- Carries the rotor of a direct-drive drone motor and keeps it from flying off.
- Datum: heights along the axis from the arm's centre line.
- Bearings: two, 10 mm bore and 6 mm wide, with inner rings 13.8 mm across, at heights 1 to 7 and 23 to 29.
- Rotor bell: aluminium, bore 10 mm from height 29 to its flat top at 37. The shaft goes in from above.
- Propeller hub: lies on the bell's top and has a recess 2.5 mm deep, 13.3 mm wide at its mouth and 13.1 mm at its end, to be centred by this part.
- A controller's top lies at height -4.
- Load: 93 N upward from the bell, to be passed to the lower bearing's inner ring from beneath. Drive torque goes straight from bell to hub.
- Up to 6,000 rpm, in pesticide spray.
- Needed yearly: 18,000.

The shaft carries thrust and alignment, but no torque. Stainless 303 stands the spray and turns well from bar. All steps are cut in one chucking and both seats are then ground.

The head is 13 mm across and 2 mm high. The bell pulls up against it, and it stands in the tapered recess of the hub with 0.07 to 0.15 mm all round, so one feature does both jobs.

The bearing length is ground to 10 mm. Above height 29.5 the shaft grows to 10.04 mm for a press fit in the bell, and this thicker part never has to pass a bearing. A grinding wheel can't reach into a sharp corner under the head, and the radius left there would hold the bell off the head. So a relief 1 mm wide and 0.2 mm deep is turned under the head before the seat is ground, with a tool whose nose radius is 0.2 mm at most.

Under the lower bearing, at heights -0.6 to 0.5, is a groove 8 mm across and 1.1 mm wide for a snap ring. At its root the thrust gives 93 / 50 = 2 MPa. The shaft ends at height -2.5, which leaves 1.9 mm of metal under the ring and 1.5 mm to the controller.

The snap ring is 16 mm across and the bearing's inner ring 13.8 mm. Directly against the bearing, the snap ring would reach 1.1 mm over the part that stands still, and could rub. So the groove lies 0.5 mm below the bearing, and a stainless shim of 10.2 x 13 x 0.5 mm fits between ring and bearing. The motor's designer is asked to add this shim, one to each motor.

CAD program (OpenSCAD, mm):

```openscad
// Motor shaft. Its head keeps the bell on and centres the hub.

$fn = 96;

CARRIER_Z = 1;
CARRIER_TOP = 29;
BELL_TOP = 37;

SHAFT_END = -2.5;
SHAFT_HEAD_D = 13;
SHAFT_HEAD_H = 2;
CLIP_GROOVE_D = 8;  // groove for DIN 6799
CLIP_GROOVE_W = 1.1;
SHIM_T = 0.5;  // between snap ring and bearing, so that the ring can't rub on the outer ring
CLIP_GROOVE_TOP = CARRIER_Z - SHIM_T;
RELIEF_W = 1;  // under the head, for the grinding wheel; corner radius 0.2 at most
RELIEF_DEPTH = 0.2;
SHAFT_D = 10;  // ground: k5 in the bearings, pressed in the bell
SHAFT_PRESS_D = 10.04;

// (radius, height) corners
SHAFT_PROFILE = [
    [0, SHAFT_END],
    [SHAFT_D / 2 - 0.5, SHAFT_END],
    [SHAFT_D / 2, SHAFT_END + 0.5],
    [SHAFT_D / 2, CLIP_GROOVE_TOP - CLIP_GROOVE_W],
    [CLIP_GROOVE_D / 2, CLIP_GROOVE_TOP - CLIP_GROOVE_W],
    [CLIP_GROOVE_D / 2, CLIP_GROOVE_TOP],
    [SHAFT_D / 2, CLIP_GROOVE_TOP],
    [SHAFT_D / 2, CARRIER_TOP],
    [SHAFT_PRESS_D / 2, CARRIER_TOP + 0.5],
    [SHAFT_PRESS_D / 2, BELL_TOP - RELIEF_W],
    [SHAFT_PRESS_D / 2 - RELIEF_DEPTH, BELL_TOP - RELIEF_W],
    [SHAFT_PRESS_D / 2 - RELIEF_DEPTH, BELL_TOP],
    [SHAFT_HEAD_D / 2, BELL_TOP],
    [SHAFT_HEAD_D / 2, BELL_TOP + SHAFT_HEAD_H],
    [0, BELL_TOP + SHAFT_HEAD_H]
];

module shaft() {
    rotate_extrude()
        polygon(SHAFT_PROFILE);
}

shaft();
```
